Under a 24.4 kg battery pack in a combat robot, something soft must keep the plastic cases off a metal tray and stop them from creeping. The tray is 161 x 371 mm inside with 3.2 mm bends at the foot of its lips; from its centre, four screw heads 9.5 mm across and 2.75 mm high stand on 110 x 300 mm, and two 6 mm rods, which clamp the pack down under straps, pass through 66 mm to each side along the 371 mm direction. One pad is needed a year, and every millimetre of thickness lifts the pack.

The screw heads set the thickness. At 3 mm the pad stands just above the 2.75 mm heads, so the cases rest on rubber and the pack rises no more than it must. Rubber grips both the cases and the tray, and the static pressure is small. The pack's 239 N over 151 x 361 mm is about 4 kPa; the rods add far more, some 2.5 kN each if tightened to 3 N m, which makes about 0.1 MPa in all. Rubber of 60 Shore A, with a modulus of about 4 MPa, yields 2.4% or 0.07 mm under that, out of the 0.25 mm by which it stands above the heads.

That 0.25 mm is less than the 0.3 mm by which 3 mm sheet may commonly be under size, and a thin piece would let the cases down on the screw heads. So 3 mm is the minimum: the sheet is measured before the pad is cut from it, and a thinner piece is not used. One that is 0.3 mm over size will do, and lifts the pack by only that much.

The outline is 151.4 x 361.4 mm, which leaves 4.8 mm to each lip, so the edge does not ride up on the 3.2 mm bends. The corners are rounded to 6 mm.

Four 12 mm holes go over the screw heads with 1.25 mm to spare all round, and two 8 mm holes pass the rods. It is laser-cut from sheet, since one pad would never pay for a cutting die.

The model, in CadQuery:

```python
"""Battery pad."""

import cadquery as cq

CORNER_R = 3
BATTERY = (76, 181, 160)
BATTERY_GAP = 8
TRAY_PLAY = 0.5
TRAY_R = 3.2
TRAY_SCREWS = (110, 300)
PAD_T = 3  # the least that the sheet may measure, to stand above the 2.75 screw heads
STRAP_Y = 66
TRAY = (2 * BATTERY[0] + BATTERY_GAP + 2 * TRAY_PLAY, 2 * BATTERY[1] + BATTERY_GAP + 2 * TRAY_PLAY)  # inside

pad = (
    cq.Workplane("XY")
    .rect(TRAY[0] - 3 * TRAY_R, TRAY[1] - 3 * TRAY_R)
    .extrude(PAD_T)
    .edges("|Z")
    .fillet(2 * CORNER_R)
    .faces(">Z")
    .workplane(origin=(0, 0, 0))
    .rarray(*TRAY_SCREWS, 2, 2)
    .hole(2 * 6)
    .faces(">Z")
    .workplane(origin=(0, 0, 0))
    .pushPoints([(0, -STRAP_Y), (0, STRAP_Y)])
    .hole(2 * 4)
)

result = pad
```
